- Carries a walker user's forearm and hand grip on a single force sensor, and rests on nothing else.
- Datum: centre of the sensor's top face; x to the rear.
- Sensor: 75 x 75 mm, four M6 threads on a 60 mm square.
- Grip: stands on top at x = -276, with a 21 mm foot and an M8 thread in it.
- Arm trough: rests on top on a flat 30 mm wide, then curves up to each side with a 45 mm radius. Three M3 screws come down through it at x = -150, -60 and 22, y = 0. The sensor's screw heads must clear it.
- Loads: 600 N down at x = -55; 200 N down on the grip.
- Must feel rigid to the hand. Wiped often.
- Four a year.

The grip sets the thickness. It hangs 246 mm ahead of the sensor's front screws, so 200 N there makes 49 N·m. With 10 mm of 6061-T6, 75 mm wide, the section across those screws sees at most 56 MPa. The grip dips about 2 mm, which still feels firm.

The plate is milled from flat stock and anodised, so that it stands wiping. It is as wide as the sensor and 355 mm long, with a full round at the front where the hand is.

The M6 button heads are 3.3 mm high and sit in bores 2.5 mm deep. They stand 0.8 mm proud, and the trough has risen just over 1 mm at that point, so they clear.

The grip's M8 screw comes from below, countersunk flush. The trough's M3 threads are cut straight through the plate.

The part in build123d (millimetres):

```python
"""Forearm plate."""

from build123d import *

SIDES = (-1, 1)  # left, right
SENSOR_SIDE = 75
SENSOR_HOLES = 60
FOREARM_L, FOREARM_T, GRIP_X = 355, 10, -276
TROUGH_SCREWS = (-150, -60, 22)
PLATE_BORE_D = 11
PLATE_BORE_DEEP = 2.5
CLEAR = {3: 3.4, 4: 4.5, 5: 5.5, 6: 6.6, 8: 9}
SUNK = 2.24  # ISO 10642 head, in screw diameters
FLIP = Rot(180, 0, 0)


def grid(spacing):
    return [(i * spacing[0] / 2, j * spacing[1] / 2) for i in SIDES for j in SIDES]


with BuildPart() as plate:
    with BuildSketch():
        with Locations((SENSOR_SIDE / 2, 0)):
            Rectangle(FOREARM_L - SENSOR_SIDE / 2, SENSOR_SIDE, align=(Align.MAX, Align.CENTER))
        with Locations((SENSOR_SIDE - FOREARM_L, 0)):
            Circle(SENSOR_SIDE / 2)
    extrude(amount=FOREARM_T)
    with Locations(*((x, y, FOREARM_T) for x, y in grid((SENSOR_HOLES, SENSOR_HOLES)))):
        CounterBoreHole(CLEAR[6] / 2, PLATE_BORE_D / 2, PLATE_BORE_DEEP)
    with Locations(*((x, 0) for x in TROUGH_SCREWS)):
        Hole(3 / 2)
    with Locations(Pos(GRIP_X, 0) * FLIP):
        CounterSinkHole(CLEAR[8] / 2, 8 * SUNK / 2, counter_sink_angle=90)

result = plate.part
```
